- Two alike stand behind a stainless vacuum load lock and carry its lid's pivot and the foot of the air cylinder that opens it.
- Origin: rear edge of the lock, at floor level. The lock offers two edges to join: its floor plate, height -20 to 0, and its top frame, 148 to 167.
- Pivot: 38 mm behind, 230 up. A 20 mm pin rocks 55° in a bronze bush, 24 mm outside and 16 long.
- Cylinder foot: 73 mm behind, 60 below. A 20 mm pin that must stay put; it has a flat facing rearwards.
- The cylinder pulls 2.9 kN, shared by both, towards a pin 85 mm behind the pivot at its height.
- Room: 17 mm between cylinder and lid arm; console deck at height -85.
- 40 a year.

Pivot and cylinder foot sit in the same plate, so the cylinder's pull and the pivot's push largely cancel inside it, and the welds to the lock carry only the remainder. 304 welds to the stainless lock, and a laser cuts the outline from 16 mm plate. That thickness matches the bush and fits the 17 mm gap.

The upright leg is 56 mm wide. Each cheek takes 1470 N on a line at most 80 mm from the leg's middle: 1470 × 80 / (16 × 56² / 6) = 14 MPa, even with no help from the lower weld.

Welding pulls plates out of line, so both bores are reamed afterwards, when the pair stands on the lock: 24 mm for the bush, 20 mm for the foot pin.

An M6 thread runs in from the rear edge to the foot pin, for a set screw on its flat. It lies in mid-thickness, so one part serves left and right.

The model, in FreeCAD:

```python
"""Hinge cheek. x runs to the rear and y up from floor level; the lock's rear edge lies at x = 392, and z = 0 is mid-thickness."""

import FreeCAD as App
import Part
from FreeCAD import Vector

LOCK_REAR = 384
LOCK_H = 148
RIM_T = 19
LOCK_LEDGE = 8
RIM_TOP = LOCK_H + RIM_T
PIVOT = (430, 230)
RAM_FOOT = (465, -60)
CHEEK_T = 16
PIN_D = 20
HINGE_BUSH_D = 24
RIGHT = Vector(1, 0, 0)


def drill(d, z0, z1, at):
    return Part.makeCylinder(d / 2, z1 - z0, Vector(*at, z0))


edge, (y, z) = LOCK_REAR + LOCK_LEDGE, PIVOT
z0 = -CHEEK_T / 2
points = [
    (y - 18, z),
    (edge, RIM_TOP),
    (edge, -80),
    (RAM_FOOT[0] + 20, -80),
    (RAM_FOOT[0] + 20, -40),
    (y + 18, 15),
    (y + 18, z),
]
sides = Part.makePolygon([Vector(px, py, z0) for px, py in points])
crown = Part.Arc(Vector(y + 18, z, z0), Vector(y, z + 18, z0), Vector(y - 18, z, z0)).toShape()
outline = Part.Wire(sides.Edges + [crown])
cheek = Part.Face(outline).extrude(Vector(0, 0, CHEEK_T))

cheek = cheek.cut(drill(HINGE_BUSH_D, -CHEEK_T, CHEEK_T, PIVOT))
cheek = cheek.cut(drill(PIN_D, -CHEEK_T, CHEEK_T, RAM_FOOT))

# A set screw's hole, from the pin out to the edge
cheek = cheek.cut(Part.makeCylinder(6 / 2, 20, Vector(*RAM_FOOT, 0), RIGHT))

result = cheek
Part.show(result)
```
